- Ties together the two side plates of an umbrella antenna's rib, near the edge that carries the reflecting mesh.
- The plates are aluminium lattices 2 mm thick, 36 mm apart inside. Their lower chord is 7 mm high.
- Datum: the reflector's axis. The chord's lower edge follows z = -r² / 6,125 (mm).
- Spacers already join the plates at r = 290 and 1,132 mm, and tip plates from r = 1,947 mm.
- The mesh pulls each plate outwards, away from the other, with up to 40 N for each metre of rib.
- It is bonded in while the rib is assembled.
- Vacuum, strong sun. Every gram counts on a steered antenna.
- 32 a year.

Between spacers the chord would have to carry the mesh alone over 842 mm. That is 0.04 x 842² / 8 = 3,540 N mm on a section of 7 x 2 mm, or over 700 MPa, so it would fold outwards. A continuous strip turns this bending into plain tension between the plates.

The tension is tiny, 0.04 N for each millimetre, so a 1 mm sheet is ample and its edges give enough bond. I use 5052-H32, laser-cut 36 mm wide and rolled.

The strip runs from r = 270 to about 1,950 mm, from the first spacer to the tip plates. It starts 4 mm above the chord's lower edge, where there is solid metal to bond to. Four arcs joined by short flats follow the parabola, which is easier to roll than a curve that changes all the way.

The arcs bend through the same angle as the chord, but a little later along the way. Laid along the chord at its inner end only, the strip would climb to 7.4 mm above the edge at its outer end, clear of the 7 mm chord, with only the lattice's diagonals to bond to. So the bonding jig must hold both ends 4 mm above the edge, which tips the strip by 0.1°. It then keeps within 0.5 mm of that height all along.

CAD program (CadQuery, mm):

```python
"""Rib strip. The origin is the inner end of its mesh-side face, at mid-width, 270 mm from the reflector's axis; x runs outward along the strip's start, z away from the mesh."""

from math import atan, cos, sin
import cadquery as cq

DISH_R = 2100
DISH_DEEP = 720
RIB_W = 40
RIB_T = 2
STRIP_T, STRIP_UP, STRIP_KNOTS = 1, 4, (270, 425, 965, 1525, 1950)  # a strip joins the lower chords of each rib, and takes the mesh's pull across
FOCUS = DISH_R**2 / 4 / DISH_DEEP
RIB_GAP = RIB_W - 2 * RIB_T


def rib_slope(r):
    return atan(r / 2 / FOCUS)


def on_rib(r, above=0):
    """The point so far above a rib's lower edge, which follows the paraboloid, at radius r."""
    return cq.Vector(r, -r * r / 4 / FOCUS) + cq.Vector(sin(rib_slope(r)), cos(rib_slope(r))) * above


def rolled_section(start, arcs, t):
    """A sheet that sets out level at x = start, and curves down through these arcs."""
    def arc_points(arc, off):
        x, z, first, end, r = arc
        cx, cz = x - r * sin(first), z - r * cos(first)
        return [(cx + (r - off) * sin(a), cz + (r - off) * cos(a)) for a in (first, (first + end) / 2, end)]

    section = cq.Workplane("XZ").moveTo(start, t)
    for arc in arcs:
        p0, p1, p2 = arc_points(arc, 0)
        section = section.lineTo(*p0).threePointArc(p1, p2)
    end = arcs[-1][3]
    section = section.line(4 * cos(end), -4 * sin(end)).line(-t * sin(end), -t * cos(end))
    for arc in reversed(arcs):
        p0, p1, p2 = arc_points(arc, t)
        section = section.lineTo(*p2).threePointArc(p1, p0)
    return section.lineTo(start, 0).close()


x, z, slope, arcs = 4, STRIP_T, 0, []
for a, b in zip(STRIP_KNOTS, STRIP_KNOTS[1:]):
    end = rib_slope(b) - rib_slope(STRIP_KNOTS[0])
    r = round(((on_rib(b, STRIP_UP) - on_rib(a, STRIP_UP)).Length - 3) / 2 / sin((end - slope) / 2))
    arcs.append((x, z, slope, end, r))
    x, z, slope = x + r * (sin(end) - sin(slope)) + 2 * cos(end), z - r * (cos(slope) - cos(end)) - 2 * sin(end), end

result = rolled_section(0, arcs, STRIP_T).extrude(RIB_GAP / 2, both=True)
```
